Top of a robot's inner frame; it carries the turning head, its servo and the upper edge of the body shells. Five a year. Datum: the neck's axis; x left, y back.

- Four posts below, M5, at x ±67, y −52 and 72.
- Bearing housing: pilot 53.96 across, 4 long; M4 on a circle of 68, at 45°.
- Servo on top, axis at y 68.8. Its horn, 30 across, points down and shifts 1 either way along y. M3 screws at x −46 and 24, y 57.8 and 79.8.
- Pulley support below: M4 at x ±33, y 68.8.
- Shell lugs on top, M4 from below, at x ±104.8, y ±42.3.
- Servo lead in a bush for a 14 hole, at y 104.
- Room: shell inside at radius 128; a leaning screen ahead of y −70.

Head 3.5 kg, turned with up to 7 N m; the robot brakes at 3.3 m/s².

Everything here lies in one plane, so a flat plate is enough: 5 mm 6061 aluminium, laser-cut, with the threads drilled and tapped afterwards.

The outline is a disc of radius 122. That leaves 6 to the shell and still puts 6.75 mm of metal outside the lug holes, whose centres lie at radius 113. A full disc would run into the screen's top edge, so the front is cut straight at y −64, with corners of radius 6.

The middle hole is 54.2, an easy fit that centres the housing by its pilot. The horn's hole is 34: it leaves 2 all round, enough for the 1 mm of belt adjustment. About 25 mm of metal remains between the two holes.

Servo, housing and pulley support screw into threads in the plate, so no nuts have to be held inside the narrow neck. Five millimetres gives M4 more than one diameter of thread.

The model, in build123d:

```python
"""Neck plate."""

import math
from build123d import *

def ring(count, across, start=45):
    """Points evenly spaced on a circle."""
    return [(across / 2 * math.cos(math.radians(start + 360 * k / count)), across / 2 * math.sin(math.radians(start + 360 * k / count))) for k in range(count)]


def corners(wide, high, x=0, y=0):
    """The four corners of a hole pattern."""
    return [(x + i * wide / 2, y + j * high / 2) for i in (-1, 1) for j in (-1, 1)]


def pair(apart, x=0, y=0):
    return [(x - apart / 2, y), (x + apart / 2, y)]


def place(origin, z=(0, 0, 1), x=None):
    return Location(Plane(origin, x_dir=x, z_dir=z))


def on(frames, points, z=0, under=False):
    """A place at each point of each frame, at height z; turned over for what goes in from under it."""
    return [f * Pos(x, y, z) * Rot(180 * under, 0, 0) for f in (frames if isinstance(frames, list) else [frames]) for x, y in points]


def sin(degrees):
    return math.sin(math.radians(degrees))


def cos(degrees):
    return math.cos(math.radians(degrees))


MIDDLE = [(0, 0)]
CLEAR = {3: 3.4, 4: 4.5, 5: 5.5, 6: 6.6}  # ISO 273 medium
FRONT, REAR = -1, 1
LUG_TURN = 68
LUG_R = 113
CABLE_HOLE = 14
POST_X = 67
POST_Y = (-52, 72)
NECK_PLATE_Z = 725
FRAME_T = 5
POSTS = [(s * POST_X, y) for s in (1, -1) for y in POST_Y]
SERVO_SCREWS = corners(22, 70, 0, -11)
HORN_D = 30
NECK_TOP = NECK_PLATE_Z + FRAME_T
NECK_PLATE_R = 122
NECK_PLATE_FRONT = -64
NECK_SERVO_Y = 68.8
NECK_PILOT = 54
NECK_SCREWS = ring(4, 68)
OUTRIGGER_DROP = 16
OUTRIGGER_SCREWS = pair(66)


def outward(side, turn, x, y, z):
    """An upright frame whose y points out through the shell."""
    return place((x, y, z), (0, 0, 1), (side * cos(turn), -sin(turn), 0))


LUGS = [outward(s, t, 0, 0, NECK_TOP) for s in (FRONT, REAR) for t in (-LUG_TURN, LUG_TURN)]


def plan(places):
    return [(p.position.X, p.position.Y) for p in places]


def holes(points, d):
    with Locations(*points):
        Hole(d / 2)


NECK_SERVO = place((0, NECK_SERVO_Y, NECK_TOP), (0, 0, -1), (0, 1, 0))
OUTRIGGER = Pos(0, NECK_SERVO_Y, NECK_PLATE_Z - OUTRIGGER_DROP - FRAME_T)
NECK_TAPS = {3: plan(on(NECK_SERVO, SERVO_SCREWS)), 4: NECK_SCREWS + plan(on(OUTRIGGER, OUTRIGGER_SCREWS))}
NECK_WAYS = [(0, 104)]

with BuildPart() as neck:
    with BuildSketch() as outline:
        Circle(NECK_PLATE_R)
        with Locations((0, NECK_PLATE_FRONT)):
            Rectangle(2 * NECK_PLATE_R, NECK_PLATE_R, align=(Align.CENTER, Align.MAX), mode=Mode.SUBTRACT)
        fillet(outline.vertices().group_by(Axis.Y)[0], 6)
    extrude(amount=FRAME_T)
    holes(MIDDLE, NECK_PILOT + 0.2)
    holes([(0, NECK_SERVO_Y)], HORN_D + 4)
    holes(NECK_WAYS, CABLE_HOLE)
    holes(POSTS, CLEAR[5])
    holes(plan(on(LUGS, [(0, LUG_R)])), CLEAR[4])
    for d, points in NECK_TAPS.items():
        holes(points, d)

result = neck.part
```
